Please design the right half of an arc chute for a 12 kV, 400 A load-break switch in indoor air. A copper arcing blade, 12 mm deep and 4 thick, opens through it at about 2.4 m/s. Gas from the chute's own walls must blow out the arc.

Measure from the upper terminal's front face and its insulator's axis:
- Blade: radius 218 about a hinge 26 forward and 230 down; it may run 1 mm off centre.
- Contact fingers: 26 wide at the root, 74 forward, from 23 down to 17 up.
- M4 threads in the terminal: 12.5 right, 35 up; 15 right, 30 down.
- Left half: meets yours on the middle plane. M4 ties cross at 85 forward, 7 down, and 100 forward, 40 down.

Below, the main blades sweep a radius of 190.3. The arcing blade's carriers, 22 wide, stand 42° forward of upright when closed and overswing about 4°. We need 900 a year.

The walls have to feed the arc with gas, so the material comes first: melamine, which gives off gas when an arc touches it. The curved passages suit compression moulding, and 900 a year carry the tool. The funnel and the chamber inside have 2° of draft from the parting plane.

The slot is 3 mm deep here, so the pair makes 6 mm. That leaves the 4 mm blade 1 mm on each side, just the wander allowed, and keeps the arc close to the resin. Its height of 15 mm leaves 1.5 above and below the blade.

At the front the slot widens to about 27 mm across both halves, to catch the closing blade. The mouth ends 134 mm from the terminal; the carriers could swing 6.3° before touching it, against the 4° or so expected. At the back a chamber clears the fingers, and a vent, 4 mm wide across the pair, opens above the horn. The tie heads sit in pockets, 10 mm from the parting.

CAD program (FreeCAD, mm):

```python
"""Right chute half."""

import math
import FreeCAD as App
import Part
from FreeCAD import Vector


def polar(radius, angle, centre=(0, 0)):
    """The (y, z) of a point at that radius and angle."""
    return centre[0] - radius * math.sin(math.radians(angle)), centre[1] - radius * math.cos(math.radians(angle))


CLEAR = {4: 4.5, 5: 5.5, 6: 6.6, 8: 9, 10: 11, 12: 13.5}
DEPTH = 800
POST = 40
REAR_RAIL = 25
REAR_RAIL_Y = DEPTH - POST - REAR_RAIL
UPRIGHT = (32, 80)
MOUNT_Y = REAR_RAIL_Y - UPRIGHT[1]
MEMBER_D = 70
BEAM_Y = MOUNT_Y - MEMBER_D
UPPER_Z = 1480
INSULATOR_H = 130
TERMINAL_T = 8
TERMINAL_Y = BEAM_Y - INSULATOR_H - TERMINAL_T  # front face
BLADE_STANDOFF, BLADE_Z = 26, 1250
BLADE_Y = TERMINAL_Y - BLADE_STANDOFF
CARRIER_ANGLE = 138
ARC_R = 218
CHUTE_ROWS = ((3, 18, -28, 26), (32, 18, -29, 25), (62, 16.5, -34, 16), (92, 15, -45, 1), (122, 14.5, -60, -22))
CHUTE_FLANGE, CHUTE_MOUTH, CHUTE_VENT = (5, 19.5, -36, 44), (118, 134, 17, -61, -24), (16, 6, 20, 41)
CHUTE_FUNNEL = ((135, 14, -58, -31), (112, 3.5, -40, -25))
CHUTE_CHAMBER = ((-1, 13, -23.5, 18.5), (8, 13, -23.5, 18.5), (77, 9.5, -25, -7))
CHUTE_SLOT, CHUTE_SLOT_W, CHUTE_SLOT_END, CHUTE_VENT_SLOT = 3, 15, 175, (2, 12, 37)
CHUTE_SCREW, CHUTE_BOLT, CHUTE_DRAFT = (12.5, 35), (15, -30), 2
CHUTE_TIES, CHUTE_TIE_SEAT, CHUTE_TIE_POCKET = ((85, -7), (100, -40)), 10, (8.5, 7.2)  # for the head, and across the nut's flats


def rounded(points, radii, out=0):
    """A wire through (x, z) points at y = -out, with a radius at each corner; 0 leaves it sharp."""
    corners = [Vector(x, -out, z) for x, z in points]
    bends = []
    for i, (corner, radius) in enumerate(zip(corners, radii)):
        if not radius:
            bends.append((corner, None, corner))
            continue
        before = (corners[i - 1] - corner).normalize()
        after = (corners[(i + 1) % len(corners)] - corner).normalize()
        half_angle = before.getAngle(after) / 2
        reach = radius / math.tan(half_angle)
        middle = (before + after).normalize() * (radius / math.sin(half_angle) - radius)
        bends.append((corner + before * reach, corner + middle, corner + after * reach))
    edges = []
    for (start, middle, end), following in zip(bends, [*bends[1:], bends[0]]):
        if middle is not None:
            edges.append(Part.Arc(start, middle, end).toShape())
        edges.append(Part.LineSegment(end, following[0]).toShape())
    return Part.Wire(edges)


def upright(points, high):
    """A prism on (x, y) points, from -high to high."""
    corners = [Vector(x, y, -high) for x, y in points]
    return Part.Face(Part.makePolygon([*corners, corners[0]])).extrude(Vector(0, 0, 2 * high))


def drafted(points, x, length, taper):
    """A prism on (y, z) points, from x along +x, that narrows by the taper."""
    if sum(a[0] * b[1] - a[1] * b[0] for a, b in zip(points, [*points[1:], points[0]])) < 0:
        points = points[::-1]
    inset = length * math.tan(math.radians(taper))
    near = [Vector(x, y, z) for y, z in points]
    far = []
    for i, corner in enumerate(near):
        a = Vector(1, 0, 0).cross((corner - near[i - 1]).normalize())
        b = Vector(1, 0, 0).cross((near[(i + 1) % len(near)] - corner).normalize())
        far.append(corner + (a + b) * (inset / (1 + a.dot(b))) + Vector(length, 0, 0))
    return Part.makeLoft([Part.makePolygon([*ring, ring[0]]) for ring in (near, far)], True, True)


def span(x0, x1, y0, y1):
    return [(x0, y0), (x1, y0), (x1, y1), (x0, y1)]


def chute_horn():
    """The outside of the right half: horn, mouth, flange and vent, with draft from the parting on x = 0 except on the flat seat at y = 0 and on the step, about 2 high, where the horn ends above the mouth at y = -122."""
    rows = [rounded([(0, low), (wide, low + 1), (wide, high - 1), (0, high)], [0, 4, wide - 2, 0], out) for out, wide, low, high in CHUTE_ROWS]
    loft = Part.makeLoft(rows, True, False, False, 8)
    # a true plane for the parting face
    faces = []
    for face in loft.Faces:
        if face.CenterOfMass.x < 0.01:
            face = Part.Face(face.OuterWire)
            if face.normalAt(0, 0).x > 0:
                face.reverse()
        faces.append(face)
    horn = Part.Solid(Part.Shell(faces))

    x, z = CHUTE_BOLT
    horn = horn.cut(drafted(span(-27, 0, z - 10, z + 5), x - 5, 12, -CHUTE_DRAFT))  # room for the spanner

    thick, wide, low, high = CHUTE_FLANGE
    profile = rounded([(0, low), (wide, low + 0.5), (wide, high - 0.5), (0, high)], [0, 4, 6, 0])
    flange = Part.Face(profile).extrude(Vector(0, -thick - 1, 0))
    flange = flange.common(upright([(0, 0), (0, -thick - 0.1), (wide, 0.1 - thick), (wide, 0)], high))

    start, end, wide, low, high = CHUTE_MOUTH
    profile = rounded([(0, low), (wide, low + 1), (wide, high - 3), (0, high)], [0, 2, 2, 0], start)
    mouth = Part.Face(profile).extrude(Vector(0, start - end, 0))
    mouth = mouth.common(drafted(span(-end, -start, 2 * low, -low), 0, wide, CHUTE_DRAFT))

    out, wide, low, high = CHUTE_VENT
    profile = rounded([(0, low), (wide, low), (wide, high - 1), (0, high)], [0, 0, 3, 0])
    vent = Part.Face(profile).extrude(Vector(0, -out, 0))
    vent = vent.common(drafted(span(-out, out, 0, 2 * high), 0, wide, CHUTE_DRAFT))

    return horn.multiFuse([flange, mouth, vent]).removeSplitter()


def chute_passages():
    """What lies open in the parting face: funnel, narrow slot, finger chamber, vent, and the holes for the ties."""
    wide, low, high = CHUTE_VENT_SLOT
    length = CHUTE_VENT[0] + 1
    passages = Part.makeBox(wide + 1, length, high - low, Vector(-1, -length, low))
    parts = []
    for rows in (CHUTE_FUNNEL, CHUTE_CHAMBER):
        side = [*[(-out, low) for out, _, low, _ in rows], *[(-out, high) for out, _, _, high in rows[::-1]]]
        plan = [(0, -rows[0][0]), *[(wide, -out) for out, wide, _, _ in rows], (0, -rows[-1][0])]
        parts.append(drafted(side, 0, CHUTE_FLANGE[1], CHUTE_DRAFT).common(upright(plan, CHUTE_MOUTH[1])))

    centre = (BLADE_Y - TERMINAL_Y, BLADE_Z - UPPER_Z)
    start, end, reach = CARRIER_ANGLE, CHUTE_SLOT_END, CHUTE_SLOT_W / 2
    middle = (start + end) / 2
    outer = [polar(ARC_R + reach, a, centre) for a in (start, middle, end)]
    inner = [polar(ARC_R - reach, a, centre) for a in (end, middle, start)]
    end_tip = polar(reach, end + 90, polar(ARC_R, end, centre))
    start_tip = polar(reach, start - 90, polar(ARC_R, start, centre))
    arcs = (outer, (outer[2], end_tip, inner[0]), inner, (inner[2], start_tip, outer[0]))
    slot = Part.Wire([Part.Arc(*[Vector(-CHUTE_SLOT, y, z) for y, z in arc]).toShape() for arc in arcs])
    parts.append(Part.Face(slot).extrude(Vector(2 * CHUTE_SLOT, 0, 0)))

    for out, z in CHUTE_TIES:
        parts.append(Part.makeCone(CLEAR[4] / 2 + 0.2, CLEAR[4] / 2, CHUTE_TIE_SEAT + 1, Vector(0, -out, z), Vector(1, 0, 0)))
    return passages.multiFuse(parts).removeSplitter()


def chute_pockets(side):
    """Sunk seats for the ties: round for the heads in the right half, hexagons for the nuts in the left."""
    pockets = []
    for out, z in CHUTE_TIES:
        if side > 0:
            radius = CHUTE_TIE_POCKET[0] / 2
            wider = radius + CHUTE_TIE_SEAT * math.tan(math.radians(1))
            pockets.append(Part.makeCone(radius, wider, CHUTE_TIE_SEAT, Vector(CHUTE_TIE_SEAT, -out, z), Vector(1, 0, 0)))
        else:
            radius = CHUTE_TIE_POCKET[1] / 2 / math.cos(math.radians(30))
            hexagon = [polar(radius, 60 * i + 30, (-out, z)) for i in range(6)]
            pockets.append(drafted(hexagon, CHUTE_TIE_SEAT, CHUTE_TIE_SEAT, -1))
    return pockets


side = 1

half = chute_horn().cut(chute_passages())
for pocket in chute_pockets(side):
    half = half.cut(pocket)
for x, z in (CHUTE_SCREW, CHUTE_BOLT):
    half = half.cut(Part.makeCylinder(CLEAR[4] / 2, CHUTE_FLANGE[0] + 1, Vector(x, 0, z), Vector(0, -1, 0)))

result = half.removeSplitter()
Part.show(result)
```
